The terminal box on a servo motor needs a seal under its cast cover. The box is an octagon, 175 mm across its main flats and 180 mm across the diagonal ones, with walls 4 mm thick. Four M5 screws stand on 81 mm radius, on the diagonals, in pillars 16 mm across. The cover has the same outline and a faced rim.

Plugs and leads are reached through the middle, so leave an opening at least 130 mm wide. The joint has to hold IP67 in dust and wash water, with some oil about, and survive being opened for service. Three motors on each of 400 machines a year make 1,200 pieces.

Sheet rubber cut to outline needs no mould, which suits 1,200 a year. NBR stands the oil. The sheet is 2 mm thick and is meant to be squeezed to 1.6 mm, a fifth of its thickness.

The outer edge follows the box. A strip only as wide as the 4 mm wall would miss the screws, which stand 9 mm in from the diagonal flats, and nothing would then locate it. The strip is therefore 16 mm wide. Each 5.5 mm screw hole keeps about 4 mm of rubber toward the inside and 6 mm toward the outside, so the four screws hold the gasket in place while the cover goes on. The opening that remains is 143 mm across the main flats, enough to reach the plugs. It is laser cut in one pass, holes included.

The part in build123d (millimetres):

```python
"""Motor gasket."""

import math
from typing import NamedTuple
from build123d import *

class Motor(NamedTuple):
    """An AC servo motor; heights run from its flange toward its cover."""
    square: float
    diagonal: float
    bolt_r: float
    bolt: int
    shaft: tuple  # diameter, length, key, end thread
    bearing: tuple
    stator: tuple  # outside, bore, length
    length: float


def polar(r, angle):
    return r * math.cos(math.radians(angle)), r * math.sin(math.radians(angle))


def ring(r, count, first=0):
    return tuple(polar(r, first + 360 * k / count) for k in range(count))


LEAD_IN = 0.8
PITCH = {3: 0.5, 4: 0.7, 5: 0.8, 6: 1, 8: 1.25, 10: 1.5, 12: 1.75, 16: 2, 20: 2.5, 24: 3}
CLEAR = {3: 3.4, 4: 4.5, 5: 5.5, 6: 6.6, 8: 9, 10: 11, 12: 13.5, 16: 17.5, 20: 22, 24: 28}
TAP_LEAD = 3  # pitches drilled beyond a blind thread
DRILL_POINT, REAM_LEAD = 118, 0.5
MAIN_MOTOR = Motor(175, 180, 100, 10, (24, 55, 8, 8), (30, 62, 16), (156, 92, 112), 220)
COVER_SCREW = 5
COVER_INSET = 9
GASKET_T = 2


def tangents(circles):
    """The straight spans of a belt that runs counter-clockwise round circles (x, y, radius)."""
    spans = []
    for (x0, y0, r0), (x1, y1, r1) in zip(circles, (*circles[1:], circles[0])):
        heading = math.atan2(y1 - y0, x1 - x0) - math.asin((r1 - r0) / math.hypot(x1 - x0, y1 - y0))
        out = Vector(math.sin(heading), -math.cos(heading))
        spans.append([Vector(x0, y0) + out * r0, Vector(x1, y1) + out * r1])
    return spans


def belt(circles):
    """The face inside such a belt; a negative radius stands for a hollow corner at that point, filleted."""
    spans = tangents([(x, y, max(r, 0)) for x, y, r in circles])
    for k, (_, _, r) in enumerate(circles):
        if r < 0:
            before, after = ((b - a).normalized() for a, b in (spans[k - 1], spans[k]))
            setback = -r * math.tan(math.radians(before.get_angle(after) / 2))
            spans[k - 1][1], spans[k][0] = spans[k - 1][1] - before * setback, spans[k][0] + after * setback
    with BuildLine() as line:
        for (a, b), (c, _) in zip(spans, (*spans[1:], spans[0])):
            Line(a, b)
            if (c - b).length > 1e-6:
                TangentArc(b, c, tangent=b - a)
    return Face(line.wire())


def swung(circles, angle):
    c, s = polar(1, angle)
    return tuple((x * c - y * s, x * s + y * c, r) for x, y, r in circles)


def peg(face, d, length):
    """A plain cylinder that stands on a face, or goes into it if the length is negative."""
    return Solid.make_cylinder(d / 2, abs(length), face.offset(min(length, 0)))


def spun(points):
    """A closed profile (radius, z) revolved about Z."""
    with BuildPart() as part:
        revolve(Face(Wire.make_polygon([(r, 0, z) for r, z in points])), Axis.Z)
    return part.part


def tap_drill(cut):
    return round(cut.d - (cut.pitch or PITCH[cut.d]), 2)


def cutter(cut):
    """What a feature takes away."""
    r, z = cut.d / 2, -cut.depth
    point = lambda radius, at: [(radius, at), (0, at - radius / math.tan(math.radians(DRILL_POINT / 2)))]
    if cut.kind == "faced":
        return peg(Plane.XY, cut.d, cut.depth)
    if cut.kind == "bored" or cut.edge:
        edge = cut.edge or LEAD_IN
        return spun([(0, 0), (r + edge, 0), (r, -edge), (r, z), (0, z)])
    if cut.kind == "drilled":
        return spun([(0, 0), (r, 0), *point(r, z)])
    if cut.kind == "reamed":
        return spun([(0, 0), (r, 0), (r, z), (r - 0.1, z), *point(r - 0.1, z - REAM_LEAD)])
    if cut.kind == "tapped":
        core = tap_drill(cut) / 2
        return spun([(0, 0), (r, 0), (r, z), (core, z), *point(core, z - TAP_LEAD * (cut.pitch or PITCH[cut.d]))])
    return peg(Plane.XY, cut.d, z)


def machine(cuts):
    """Takes the machined features out of the part that is being built."""
    if cuts:
        add([cut.face.location * Pos(x, y) * tool for cut, tool in zip(cuts, map(cutter, cuts)) for x, y in cut.spots], mode=Mode.SUBTRACT)


def octagon(motor, inset=0, r=5):
    a, d = motor.square / 2 - inset - r, motor.diagonal / 2 - inset - r
    b = d * math.sqrt(2) - a
    return tuple(c for quarter in range(0, 360, 90) for c in swung(((a, -b, r), (a, b, r)), quarter))


def cover_screws(motor):
    return ring(motor.diagonal / 2 - COVER_INSET, 4, 45)


def plate(face, circles, thickness, holes=(), windows=(), cuts=(), edge=0):
    """A flat piece: holes are (diameter, spots), windows are outlines, and edge is the chamfer round both faces."""
    with BuildPart() as part:
        with BuildSketch(face):
            add(belt(circles))
            for d, spots in holes:
                with Locations(*spots):
                    Circle(d / 2, mode=Mode.SUBTRACT)
            for window in windows:
                add(belt(window), mode=Mode.SUBTRACT)
        extrude(amount=thickness)
        if edge:
            chamfer([line for side in part.faces().filter_by(face) for line in side.outer_wire().edges()], edge)
        machine(cuts)
    return part.part


motor = MAIN_MOTOR

result = plate(Plane.XY, octagon(motor, 0, 10), GASKET_T, [(CLEAR[COVER_SCREW], cover_screws(motor))], [octagon(motor, 16, 6)])
```
